Insulation is needed on top of a chiller's tank lid, over a bath of −20 to 100 °C, for 1,500 units a year; it goes on after the ports are in place, and a motor sits 20 mm above the lid. From the lid's middle it meets 16 mm ports on 12 mm pipes at (−82, −67) and (−22, −67), 16 mm sensor flanges at (−20, 48) and (53, −3), a 32 mm neck at (97, 59), heater terminals at (27, −37) and (79, −37), the first with an earth tab reaching 11.8 mm off axis, a nut 18.5 mm over corners at (−82, 56) and an earth tab at (20, 70). A 16 mm shaft turns at (−56, −14), with four 10 mm spacers 24 mm from it along both axes and three 7 mm screw heads 52 mm from it at 90°, 210° and 330°; the lid's own 7 mm screw heads lie at (±126, ±45), (0, ±97) and (±75, ±97). Foam sleeves, 27 mm outside and 15 mm inside, are later put round the two port pipes; they stand on this insulation and grip the ports above.

Seventeen openings in one flat sheet suit a steel-rule die, which cuts them all in one stroke. The sheet is 10 mm closed-cell EPDM foam, which bears the 100 °C lid. It fills half the height under the motor and leaves 10 mm of air.

The outline is 242 × 184 mm. It stops 1.5 mm short of the lid's screw heads, so the lid can be unscrewed without tearing foam.

Where the foam should seal, the hole is 4% smaller than the part: 30.7 mm on the neck and 15.4 mm on the sensor flanges. The port holes are also 15.4 mm, although only 12 mm pipes stand in them afterwards, because the foam has to stretch over the 16 mm ports first. That leaves a 1.7 mm gap round each pipe. The pipe's own foam sleeve, 15 mm inside, is too wide to fill it, but closes it in between this foam and the port.

Other holes must stay clear. The shaft has 21.1 mm, so it turns 2.5 mm away from the foam. The heater terminals have 30.7 mm, which leaves room for the side-standing earth tab on one of them.

The model, in CadQuery:

```python
"""Lid foam."""

from math import cos, radians, sin
import cadquery as cq

NOZZLE_D = 16
TANK = (228, 170)
TANK_R = 25
RIM = 19
FOAM_T = 10
FOAM_GRIP = 0.96  # every hole, clear ones too, is cut to this much of the diameter listed for it
PIPE_D = 12
LID_TAB = (20, 70)
FLOAT = (-82, 56)
SENSOR = (-20, 48)
FILL = (97, 59)
NECK_D = 32
PUMP = (-56, -14)
OUTLET = (-26, -53)
RETURN = (34, -53)
POST_R = 52
PORTS = [(PUMP[0] + x, PUMP[1] + y) for x, y in (OUTLET, RETURN)]
PUMP_POSTS = [(POST_R * cos(radians(a)), POST_R * sin(radians(a))) for a in (90, 210, 330)]
MOTOR_SPACER = 10
SHAFT_D = 16
PUMP_POST_D = 8
MOTOR_SCREWS = [(-24, 0), (24, 0), (0, -24), (0, 24)]
COIL = (53, -17)
HEATER_R = 20
HEATER_D = 6.5
HEATER_LEG = 26
HEATER_LEGS = [(COIL[0] + s * HEATER_LEG, COIL[1] - HEATER_R) for s in (-1, 1)]
BULB_D = 6
BULB = (COIL[0], COIL[1] + HEATER_R - (HEATER_D + BULB_D) / 2)


def holes(d, places, origin=(0, 0)):
    return cq.Workplane("XY", origin=(*origin, 0)).pushPoints(places).circle(d / 2).extrude(FOAM_T)


def tank_outline(grow):
    return (
        cq.Sketch()
        .rect(TANK[0] + 2 * grow, TANK[1] + 2 * grow)
        .vertices()
        .fillet(TANK_R + grow)
    )


pad = cq.Workplane("XY").placeSketch(tank_outline(RIM - 12)).extrude(FOAM_T)
for d, places in ((NOZZLE_D, PORTS + [SENSOR, BULB]), (NECK_D, [FILL]), (32, HEATER_LEGS), (20, [FLOAT]), (PIPE_D, [LID_TAB])):
    pad = pad.cut(holes(d * FOAM_GRIP, places))
for d, places in ((SHAFT_D + 6, [(0, 0)]), (MOTOR_SPACER, MOTOR_SCREWS), (PUMP_POST_D, PUMP_POSTS)):
    pad = pad.cut(holes(d * FOAM_GRIP, places, PUMP))

result = pad
```
